- Closes one end of a robot's dozer blade, so that rubble doesn't spill sideways.
- Datum: x forward from a line 20 mm ahead of the tracks' middle, z up from the floor, blade carried clear of the ground.
- Mouldboard: 6 mm plate whose front face follows the corners (1432, 168), (1376, 296) and (1384, 444), the middle one rounded to 260 mm, then folds back to (1312, 434).
- Cutting edge: 12 mm thick on the foot of that face, its front corner at (1452, 153).
- Box beam behind the board: 50 mm in x, 100 mm in z, centred on (1348, 320); its open end must be shut.
- Load: 17 kN backward on the lower front corner, when one end of the blade meets a block.
- Abrasion, wet, knocks. People walk past it.
- 60 a year, for both ends.

A flat plate does this, so I cut it by laser from 12 mm S355, which welds straight to board and beam.

Ahead of the mouldboard the plate runs on as a wing, which keeps in the heap that the blade pushes. At the foot it passes just under the cutting edge's front corner, so the edge's end is covered too. Behind, it spans the whole beam and shuts it.

A low cheek along the board wouldn't do: at 17 mm at most, and flush beside the 12 mm cutting edge, it would let a heap ahead of the blade run out round the end. A heap as high as the board, 290 mm at a slope of about 40°, reaches some 350 mm ahead, so the wing's nose stands 348 mm ahead of the cutting edge. With the blade down, the wing's top falls at 31°, less steeply than the heap, and stays above it.

The wing's underside carries on the toe's slope of 25°, to let the blade down. The blade swings about a pivot at (980, 290), and its toe meets the floor after 19°; the nose is then still 45 mm up. The price is a gap that grows from the toe to those 45 mm, through which small bits can still slip out. A lower nose would strike the ground first when the blade digs in. This one touches level ground after 22°, with the cutting edge some 16 mm deep; to dig deeper, the wing has to cut in too.

The hard case is the block, and the nose meets it first. With the blade down, the push comes at 19° to the wing and bends it in its own plane: 17 kN × sin 19° × 348 mm is 1.9 kN m, on a section 286 mm high and 12 mm thick, or about 12 MPa. Buckling matters more. A strip only as high as the nose, 52 mm, running 420 mm back to the board and free at its end, would hold 22 kN, and the wing grows higher towards the board.

Sideways the wing is weaker: along the board, 300 mm of 12 mm plate yields at 2.6 kN m, which is 6.7 kN at the nose, 380 mm away. A hard turn with the nose against a wall can bend it.

A low block that passes under the nose meets the toe, a cantilever below the beam: 17 kN × 118 mm is 2.0 kN m. If I count only the 82 mm of width under the beam and the board, 12 mm thick, that makes about 150 MPa. That is under half the yield, before the board and the wing help. A 60 mm radius eases the inner corner behind the toe.

The plate runs on behind the beam to a 28 mm eye. All outer edges are broken by 0.4 mm for the hands and legs that pass, and the nose, which is carried at shin height, has corners of 30 mm radius. The plate weighs about 10 kg.

CAD program (FreeCAD, mm):

```python
"""Blade end."""

import FreeCAD as App
import Part
from FreeCAD import Vector
from math import sin, tan

EDGE_BREAK = 0.4
BLADE_END_T = 12
# The first two points are the nose of the wing that keeps the heap in; its underside carries on the toe's slope
BLADE_END = [(1800, 313, 30), (1800, 365, 30), (1394, 450, 25), (1250, 428, 40), (1213, 365, 35), (1312, 318, 60), (1349, 128, 25), (1400, 128, 20)]
BLADE_EYE = (1258, 387)


def contour(points, y):
    """Gives the face in a closed outline through (x, z, corner radius), at height y."""
    corners = []
    for before, here, after in zip([points[-1], *points], points, [*points[1:], points[0]]):
        spot, size = Vector(here[0], y, here[1]), here[2]
        a = (Vector(before[0], y, before[1]) - spot).normalize()
        b = (Vector(after[0], y, after[1]) - spot).normalize()
        half = a.getAngle(b) / 2
        back = size / tan(half)
        crown = spot + (a + b).normalize() * (size * (1 / sin(half) - 1))
        corners.append([spot + a * back, crown, spot + b * back])
    edges = []
    for corner, following in zip(corners, [*corners[1:], corners[0]]):
        edges.append(Part.Arc(*corner).toShape())
        if (following[0] - corner[-1]).Length > 1e-6:
            edges.append(Part.LineSegment(corner[-1], following[0]).toShape())
    return Part.Face(Part.Wire(edges))


plate = contour(BLADE_END, -BLADE_END_T / 2).extrude(Vector(0, BLADE_END_T, 0))

# Chamfers the outer rims of both flat faces; the eye keeps its sharp edges
rims = [e for e in plate.Edges if abs(abs(e.CenterOfMass.y) - BLADE_END_T / 2) < 1e-4]
plate = plate.makeChamfer(EDGE_BREAK, rims)

eye = Part.makeCylinder(28 / 2, BLADE_END_T + 2, Vector(BLADE_EYE[0], -BLADE_END_T / 2 - 1, BLADE_EYE[1]), Vector(0, 1, 0))
result = plate.cut(eye)
Part.show(result)
```
